In a force-feedback glove, a pull wire runs from each drive to a fingertip. Its length is reset for every wearer by drawing wire into or out of a spare loop. This part is the grooved half of the clamp that holds both legs of that loop.

Datum: x along the wire, y toward the loop, z = 0 on the clamping face.

- Wire: stranded copper, 0.64 mm, with soft insulation to 1.4 mm, which stays on.
- The legs come down from the loop side by side and must leave along y = 0, in line, at opposite ends.
- A flat plate, 1.5 mm thick, closes on z = 0 with one M1.6 × 4 screw at (0, 0.2), tightened to 0.15 N m.
- Pull on the wire: 37 N at worst.
- It is bound in tape beside the fingers: at most 10 × 9 × 4 mm, and no edge may cut the wire.
- Three a year.

Soft insulation grips only if it is squeezed along some length. Each groove is 1.5 mm wide and 0.9 mm deep: 1.35 mm² for a wire of 1.54 mm², yet deeper than the 0.64 mm strands. The leg runs straight in and then round a 3 mm bend to the end, about 6 mm in all, and the bend adds grip.

The grooves pass either side of the screw and leave 0.45 mm of metal to its thread. The body is 7.8 × 6.6 mm and narrows to 5.4 mm toward the loop. At 2.8 mm thick it takes the 2.5 mm of screw that reaches it. The screw pulls with about 0.15 / (0.2 × 0.0016) = 470 N, or 37 MPa of shear in that thread, which 6061 bears easily.

Curved grooves of set depth call for milling. They are cut from one face, and the block is then turned over and faced to thickness. Tumbling then rounds the edges. The grip itself needs a pull test.

CAD program (FreeCAD, mm):

```python
"""Clamp jaw. Both legs of the spare loop lie in its grooves with their insulation on, so any length can be set; they leave in line, at opposite ends."""

import math
import FreeCAD as App
import Part
from FreeCAD import Vector

CLAMP_L, CLAMP_NECK, CLAMP_KEEL, CLAMP_SHOULDER, CLAMP_TOP, CLAMP_R = 7.8, 5.4, -1.8, 1.8, 4.8, 0.5
JAW_T = 2.8
GROOVE_W, GROOVE_DEPTH, GROOVE_R, GROOVE_X = 1.5, 0.9, 3, 1.15  # a groove holds 1.35 of the wire's 1.54 mm2, and leaves the 0.64 mm strands room
CLAMP_SCREW = 1.6
CLAMP_SCREW_Y = 0.2


def clamp_body():
    half = [(CLAMP_L / 2, CLAMP_KEEL), (CLAMP_L / 2, CLAMP_SHOULDER), (CLAMP_NECK / 2, CLAMP_TOP)]
    corners = half + [(-x, y) for x, y in half[::-1]]
    points = [Vector(x, y, -JAW_T) for x, y in corners]
    body = Part.Face(Part.makePolygon(points + points[:1])).extrude(Vector(0, 0, JAW_T))

    def upright(shape):
        return [e for e in shape.Edges if abs(e.CenterOfMass.z + JAW_T / 2) < 1e-4]

    body = body.makeFillet(2 * CLAMP_R, [e for e in upright(body) if e.CenterOfMass.y < CLAMP_KEEL + 1e-4])
    return body.makeFillet(CLAMP_R, [e for e in upright(body) if e.CenterOfMass.y > 0])


def groove(side):
    """A leg's way through the clamp: down from the spare loop, and round a bend into the line of the tendon."""
    bend = Vector(side * (GROOVE_X + GROOVE_R), GROOVE_R, -GROOVE_DEPTH)

    def rim(r):
        start = Vector(bend.x - side * r, CLAMP_TOP + GROOVE_W, bend.z)
        a = bend + Vector(-side * r, 0, 0)
        middle = bend + Vector(-side * r * math.sqrt(0.5), -r * math.sqrt(0.5), 0)
        b = bend + Vector(0, -r, 0)
        end = b + Vector(side * GROOVE_W, 0, 0)
        return start, a, middle, b, end

    start1, a1, middle1, b1, end1 = rim(GROOVE_R - GROOVE_W / 2)
    start2, a2, middle2, b2, end2 = rim(GROOVE_R + GROOVE_W / 2)
    outline = Part.Wire([
        Part.makeLine(start1, a1),
        Part.Arc(a1, middle1, b1).toShape(),
        Part.makeLine(b1, end1),
        Part.makeLine(end1, end2),
        Part.makeLine(end2, b2),
        Part.Arc(b2, middle2, a2).toShape(),
        Part.makeLine(a2, start2),
        Part.makeLine(start2, start1),
    ])
    return Part.Face(outline).extrude(Vector(0, 0, GROOVE_DEPTH))


jaw = clamp_body()
for side in (-1, 1):
    jaw = jaw.cut(groove(side))
jaw = jaw.cut(Part.makeCylinder(CLAMP_SCREW / 2, JAW_T, Vector(0, CLAMP_SCREW_Y, -JAW_T)))

result = jaw
Part.show(result)
```
